A drive's power board, live at 310 V, stands 12 mm off an earthed aluminium heat sink. A flat insulator on the sink must guard against a long solder pin or a loose strand of wire. Positions are (y, z) on the sink's face, which runs from y = 15.5 to 158 and z = 0 to 164.

- Power module: touches the sink directly, 48 x 56.7 mm at (73.1, 84), with screw ears 62.8 mm long along y.
- Hexagonal spacers, 5.5 mm across flats, at (30.2, 66), (38, 66), (77, 32), (147.2, 44), (147.2, 120); more at z = 9 and 153.
- Case bosses, 8.2 mm across, at (41.9, 10.6) and (88.7, 153.4).
- The case's rear wall stands on the sink from y = 155.8 to 157.8.
- The sink has a fan opening 62.4 mm wide, centred at y = 84.8, up to z = 26.
- Sink up to 85 °C; flame-retardant.
- One per drive, 10,000 a year.

Flame-retardant polycarbonate film keeps its shape at 85 °C. At 0.5 mm it insulates 310 V with ease, resists a pin's point, and can be cut on a steel-rule die. The spacers pass through the sheet and nothing clamps it, so it is self-adhesive, with an acrylic adhesive that bears the sink's heat.

The sheet is 136 x 131 mm. It starts 16.5 mm from the sink's lower and upper ends, which clears the case bosses by 1.8 mm and avoids the outer spacers.

A window of 66 x 58.7 mm lets the module and its ears lie on bare metal. Film under them would block the heat. The lower edge is cut out to match the fan's opening.

The spacers measure 6.35 mm over their corners, so their holes are 6.8 mm and the spacers seat on the metal. The hole at (38, 66) runs into the module's window, and a strip of only 1 mm remains between it and the next hole, so the sheet needs care there when it is laid.

CAD program (build123d, mm):

```python
"""Insulating sheet. x and y here are y and z on the sink's face; the face at z = SHEET_T carries the adhesive and lies on the sink."""

import math
from build123d import *

DRIVE_H = 164
DRIVE_DEPTH = 162
PANEL_DEPTH = 15.5
FIN_FIRST = 26.3
FIN_PITCH = 7.8
FINS = 17
FIN_GAP = [FIN_FIRST + (k - 0.5) * FIN_PITCH for k in range(FINS)]  # tapped holes come out between two fins
CONTROL_POSTS = [(FIN_GAP[1], 66), (FIN_GAP[1], 9), (FIN_GAP[7], 32), (FIN_GAP[1], 153), (FIN_GAP[7], 153)]
REAR_POSTS, EARTH_POST = [(FIN_GAP[16], 44), (FIN_GAP[16], DRIVE_H - 44)], (FIN_GAP[2], 66)  # the last is only there to earth the heat sink
POWER_POSTS = [*CONTROL_POSTS, *REAR_POSTS, EARTH_POST]
MODULE = (48, 56.7, 12)
MODULE_PLACE = ((FIN_GAP[3] + FIN_GAP[10]) / 2, 84)
MODULE_SCREW_PITCH = 53
SHEET_T = 0.5
SHEET_FROM_EDGE = 16.5
FAN = 60
FAN_Y = FIN_GAP[8]
FAN_PLAY = 1.2
FAN_NOTCH_H = 26
FAN_NOTCH_R = 4
FAN_NOTCH_W = FAN + 2 * FAN_PLAY


def corner_arcs(points):
    """Each corner (x, y) or (x, y, radius) of a closed outline as the points (start,) or (start, middle, end)."""
    corners = []
    for before, here, after in zip([points[-1], *points], points, [*points[1:], points[0]]):
        p = Vector(*here[:2])
        if len(here) < 3 or not here[2]:
            corners.append((p,))
            continue
        a, b = (Vector(*before[:2]) - p).normalized(), (Vector(*after[:2]) - p).normalized()
        half = math.radians(a.get_angle(b)) / 2
        reach = here[2] / math.tan(half)
        corners.append((p + a * reach, p + (a + b).normalized() * (here[2] / math.sin(half) - here[2]), p + b * reach))
    return corners


def outline(points, plane=Plane.XY):
    """A sketch of one closed outline, whose corners may carry a radius."""
    if sum(a[0] * b[1] - a[1] * b[0] for a, b in zip(points, [*points[1:], points[0]])) < 0:
        points = points[::-1]
    corners = corner_arcs(points)
    edges = [Edge.make_three_point_arc(*c) for c in corners if len(c) == 3]
    edges += [Edge.make_line(a[-1], b[0]) for a, b in zip(corners, [*corners[1:], corners[0]]) if (a[-1] - b[0]).length > 1e-6]
    return plane * Face(Wire(edges))


def panel_of(x0, x1, y0, y1, plane=Plane.XY, r=0):
    return outline([(x0, y0, r), (x1, y0, r), (x1, y1, r), (x0, y1, r)], plane)


with BuildPart() as sheet:
    with BuildSketch():
        add(panel_of(PANEL_DEPTH + 3, DRIVE_DEPTH - 7.5, SHEET_FROM_EDGE, DRIVE_H - SHEET_FROM_EDGE, r=2))
        with Locations(MODULE_PLACE):
            RectangleRounded(MODULE_SCREW_PITCH + 13, MODULE[1] + 2, 2, mode=Mode.SUBTRACT)
        with Locations((FAN_Y, 0)):
            RectangleRounded(FAN_NOTCH_W, 2 * FAN_NOTCH_H, FAN_NOTCH_R, mode=Mode.SUBTRACT)
        with Locations(*[(y, z) for y, z in POWER_POSTS if SHEET_FROM_EDGE < z < DRIVE_H - SHEET_FROM_EDGE]):
            Circle(3.4, mode=Mode.SUBTRACT)
    extrude(amount=SHEET_T)

result = sheet.part
```
